- The foot that carries an ultrasonic transducer along a steel wall.
- Datum: transducer axis (x forward), z from the sole.
- Transducer: 10 × 6 mm, its face 0.5 mm above the sole; two leads to M5 coaxial sockets on top.
- Wear shoe below: 46 mm across, 4 mm thick, bore 13 mm, three M2.5 screws on 20.6 mm.
- Fork: arms from 11.3 to 15.9 mm either side. The swivel axis is at z 9, on 4 mm shoulder screws, 25° each way. The fork's crosshead lies behind, its underside at z 16.
- A light spring from the fork pushes at z 20 on the back.
- Water arrives at 4.5 bar by an M3 elbow; it must wet the transducer and keep its pressure upstream.
- Pressed on with up to 35 N.
- Wheels leave 62 mm across. 60 a year.

The lower half is round like its shoe, so the foot is turned from 6061 bar, 46 mm across and tapering to 39 mm. The narrow body, slots and seats are then milled, and the black anodised surface stands the water.

A swivel only 9 mm above the sole keeps drag on the wall from tipping the foot. The fork's arms run in slots with 0.3 mm of play, and each shoulder screw is borne on both sides of its arm. The foot's back slopes at 25° to stop under the crosshead.

Water passes a 0.5 mm nozzle, about 0.27 l/min at 4.5 bar, which keeps the pressure upstream. A groove above the shoe leads it to the transducer.

The transducer's seat is 6.5 mm deep from the sole, which gives its 0.5 mm. A 12.8 mm pilot centres the shoe, and slanting holes take the two leads up to their sockets.

The model, in CadQuery:

```python
"""Probe holder. The foot, with the transducer in its middle. Here z counts from the floor under the raised foot, so the sole lies at z 8.5."""

import math
import cadquery as cq

PITCH = {2: 0.4, 2.5: 0.45, 3: 0.5, 4: 0.7, 5: 0.8, 6: 1, 8: 1, 10: 1, 12: 1, 14: 1, 16: 1.5, 17: 1, 20: 1}  # fine from M8 on
FOOT_Z, FOOT_D, FOOT_TOP, FOOT_TOP_D = 8.5, 46, 24, 39  # raised, the foot lies within 33 of the wheels' axis
SHOE_T = 4
FOOT_RIM = 1
SHOE_PILOT = (12.8, 2)
SHOE_PCD = 20.6
SHOE_THREAD = 5.5
BODY, BODY_TOP, BODY_CHAMFER = (-4.5, 11.5, 9.5, 5, 3.5), 43, 0.8  # back, front, half width, front and rear corners
RIDGE_FRONT, RIDGE_TOP, FLUTE_D = 1, 45, 2.5  # a ridge along its back, and a flute down its front
PROBE, PROBE_SEAT, PROBE_PLAY = (10, 6), 6.5, 0.1  # the shoe may wear by 0.5 before the transducer touches
SOCKETS, LEAD_WAYS, FEED_X = [(7, -4.6), (7, 4.6)], [(3.2, -1.7), (3.2, 1.7)], 15.3
SWIVEL_Z, TILT = 17.5, 25
SWIVEL_PIN = (4, 10)
SWIVEL_HEAD = (7, 3)
SWIVEL_Y = 8.5
FORK_Z = 24.5
FORK_TOP = 32.5
ARM_Y = (11.3, 15.9)
ARM_SLOTS, ARM_PLAY, HEEL_X = [(-9.5, 5.6, FOOT_Z + SHOE_T), (-25, 0, 16.3)], 0.3, -3  # back, front, floor; where the foot's sloping heel begins
TILT_SPRING, TILT_SPRING_SEAT = dict(wire=0.5, outer=5.5, active_coils=8, free_length=20, fitted_length=13), -1.5  # 4 N


def polar(r, angle):
    return r * math.cos(math.radians(angle)), r * math.sin(math.radians(angle))


def pad(back, front, half, low, high):
    """A block from z = low to z = high that is symmetric about the x axis."""
    return cq.Workplane(origin=(back, 0, low)).box(front - back, 2 * half, high - low, centered=(False, True, False))


def bore(points, z, d, depth):
    """Cylinders from the plane z, up or, with a negative depth, down."""
    return cq.Workplane(origin=(0, 0, z)).pushPoints(points).circle(d / 2).extrude(depth)


def tap_drill(size):
    return round(size - PITCH[size], 2)


def tapped(points, z, size, depth):
    """A blind thread, with its tap drill 1.5 pitches deeper."""
    drilled = depth + math.copysign(1.5 * PITCH[size], depth)
    return bore(points, z, size, depth).union(bore(points, z, tap_drill(size), drilled))


ELBOW_THREAD = 4


def rounded_back(back, front, half, front_r, back_r, low, high):
    """A block with one corner radius at its front and another at its back."""
    return (
        pad(back, front, half, low, high)
        .edges("|Z and <X").fillet(back_r)
        .edges("|Z and >X").fillet(front_r)
    )


FORK_MIDDLE = (FORK_Z + FORK_TOP) / 2
SOCKET_D = 5
SOCKET_L = 7
LEAD_WAY_D = 2.5
HOLDER_Z, SHOE_SCREWS = FOOT_Z + SHOE_T, [polar(SHOE_PCD / 2, a) for a in (60, 180, 300)]
FEED_W, FEED_Z = 3.2, HOLDER_Z + 0.8  # a groove over the shoe leads the couplant from the nozzle to the transducer
NOZZLE_D, NOZZLE_Z = 0.5, FEED_Z + 2  # passes 0.27 l/min at 4.5 bar, and so keeps the pressure upstream
SPRING_POCKET_D = TILT_SPRING["outer"] + 0.5
SWIVEL_SEAT_D = SWIVEL_HEAD[0] + 0.5
SWIVEL_SEAT_Y = SWIVEL_Y + SWIVEL_PIN[1] - 0.1  # clear of the screw's head


def foot_profile():
    """From the shoe's pilot up."""
    r, (pilot, height) = FOOT_D / 2, SHOE_PILOT
    return [(pilot / 2, HOLDER_Z - height), (pilot / 2, HOLDER_Z), (r, HOLDER_Z), (r, HOLDER_Z + FOOT_RIM), (FOOT_TOP_D / 2, FOOT_TOP)]


def feed_groove():
    return pad(0, FEED_X + FEED_W / 2, FEED_W / 2, FOOT_Z, FEED_Z).edges("|Z").fillet(FEED_W / 2 - 0.05)


def arm_slot(back, front, floor, side):
    middle, half = sum(ARM_Y) / 2, (ARM_Y[1] - ARM_Y[0]) / 2 + ARM_PLAY
    return pad(back, front, half, floor, FOOT_TOP).edges("|Z").fillet(half - 0.05).translate((0, side * middle, 0))


def lead_ways():
    """From the transducer's back up to each socket: start and end."""
    return [(cq.Vector(*low, FOOT_Z + PROBE_SEAT), cq.Vector(*high, BODY_TOP - SOCKET_L)) for low, high in zip(LEAD_WAYS, SOCKETS)]


# nose down, the foot's heel stops under the fork
heel = pad(-FOOT_D, HEEL_X, FOOT_D, FORK_Z, FORK_Z + FOOT_TOP).rotate((0, 0, SWIVEL_Z), (0, 1, SWIVEL_Z), -TILT)

foot = (
    cq.Workplane("XZ")
    .polyline([(0, foot_profile()[0][1]), *foot_profile(), (0, FOOT_TOP)])
    .close()
    .revolve(360, (0, 0), (0, 1))
    .cut(heel)
)

body = rounded_back(*BODY, FOOT_TOP, BODY_TOP).faces(">Z").edges().chamfer(BODY_CHAMFER)
ridge = rounded_back(*BODY, FOOT_TOP, RIDGE_TOP).intersect(pad(BODY[0], RIDGE_FRONT, BODY[2], FOOT_TOP, RIDGE_TOP))

holder = foot.union(body).union(ridge)
holder = holder.cut(bore([(BODY[1], 0)], BODY_TOP, FLUTE_D, FOOT_TOP - BODY_TOP))

for back, front, floor in ARM_SLOTS:
    for side in (-1, 1):
        holder = holder.cut(arm_slot(back, front, floor, side))

holder = holder.cut(cq.Workplane("XZ", origin=(0, 0, SWIVEL_Z)).circle(3 / 2).extrude(FOOT_D / 2, both=True))
for side in (-1, 1):
    for d, y in ((SWIVEL_PIN[0], SWIVEL_Y), (SWIVEL_SEAT_D, SWIVEL_SEAT_Y)):
        holder = holder.cut(
            cq.Workplane("XZ", origin=(0, side * y, SWIVEL_Z)).circle(d / 2).extrude(-side * (FOOT_D / 2 - y))
        )

holder = holder.cut(
    cq.Workplane("YZ", origin=(BODY[0], 0, FORK_MIDDLE)).circle(SPRING_POCKET_D / 2).extrude(TILT_SPRING_SEAT - BODY[0])
)

holder = holder.cut(tapped(SOCKETS, BODY_TOP, SOCKET_D, -SOCKET_L))
for low, high in lead_ways():
    along = (high - low).normalized()
    holder = holder.cut(
        cq.Workplane(cq.Plane(origin=low - along * SOCKET_L, normal=along))
        .circle(LEAD_WAY_D / 2)
        .extrude((high - low).Length + SOCKET_L)
    )

feed = [(FEED_X, 0)]
holder = (
    holder
    .cut(tapped(feed, FOOT_TOP, 3, -ELBOW_THREAD))
    .cut(bore(feed, FOOT_TOP, tap_drill(3), NOZZLE_Z - FOOT_TOP))
    .cut(bore(feed, FOOT_TOP, NOZZLE_D, FOOT_Z - FOOT_TOP))
    .cut(bore([(0, 0)], FOOT_Z, PROBE[0] + PROBE_PLAY, PROBE_SEAT))
    .cut(feed_groove())
    .cut(tapped(SHOE_SCREWS, HOLDER_Z, 2.5, SHOE_THREAD))
)

result = holder
```
